Please design the shaft on which a small fan rotor turns, at 7,500 rpm for five years. All heights are from a label that closes the housing below it.

Two ball bearings with 4 mm bores occupy 3.3 to 7.3 mm and 22.1 to 26.1 mm. A spring preloads them through the shaft, so their inner rings must be able to slide. A retaining clip to DIN 6799, size 2.3 and 0.6 mm thick, bears on the underside of the lower ring.

The rotor's plastic hub is moulded round the shaft from 29.5 mm up and ends at 36.5 mm. It must not creep off. Spring and air thrust pull upward with about 7 N, and a shock adds 16 N. A knock can push the rotor down 0.9 mm, and the shaft must not touch the label.

Quantity: 200,000 a year.

Sliding bearing fits and a clip that bears for years call for a hard, accurate surface. I use stainless steel 420, cut and chamfered on a header, knurled, grooved, hardened and then ground.

The journal is 3.99 mm, 0.01 mm under the bearings' bore, so that the spring can move the inner rings. The groove is 2.3 mm in diameter and 0.7 mm wide, starting at 2.7 mm; the clip's upper face then meets the ring at 3.3 mm. This is the weakest section: 23 N over 4.15 mm² is 5.5 MPa, which is small.

The lower end stops at 1.3 mm, which leaves 0.4 mm over the label after the worst knock. At the top, a knurl 4.5 mm long and 4.2 mm across keys into the hub. The shaft ends at 35 mm, under 1.5 mm of plastic. Both ends have 0.3 mm chamfers.

The part in FreeCAD (millimetres):

```python
"""Shaft. The knurl at its head is drawn smooth"""

import FreeCAD as App
import Part
from FreeCAD import Vector

SHAFT_D = 4
BEARING_Z = (3.3, 22.1)
CLIP_T = 0.6
GROOVE_D = 2.3
GROOVE_W = 0.7
SHAFT_Z, SHAFT_TOP, KNURL_Z, KNURL_D, CHAMFER = 1.3, 35, 30.5, 4.2, 0.3
JOURNAL_D = SHAFT_D - 0.01  # the inner rings slide, so that the spring preloads both bearings
GROOVE_Z = BEARING_Z[0] - CLIP_T

groove = Part.makeCylinder(SHAFT_D / 2, GROOVE_W, Vector(0, 0, GROOVE_Z)).cut(
    Part.makeCylinder(GROOVE_D / 2, GROOVE_W, Vector(0, 0, GROOVE_Z))
)

journal = Part.makeCylinder(JOURNAL_D / 2, KNURL_Z - SHAFT_Z, Vector(0, 0, SHAFT_Z))
knurl = Part.makeCylinder(KNURL_D / 2, SHAFT_TOP - KNURL_Z, Vector(0, 0, KNURL_Z))
shaft = journal.fuse(knurl)
end_edges = [
    e
    for e in shaft.Edges
    if min(abs(e.CenterOfMass.z - z) for z in (SHAFT_Z, SHAFT_TOP)) < 1e-4
]
shaft = shaft.makeChamfer(CHAMFER, end_edges).cut(groove)

result = shaft
Part.show(result)
```
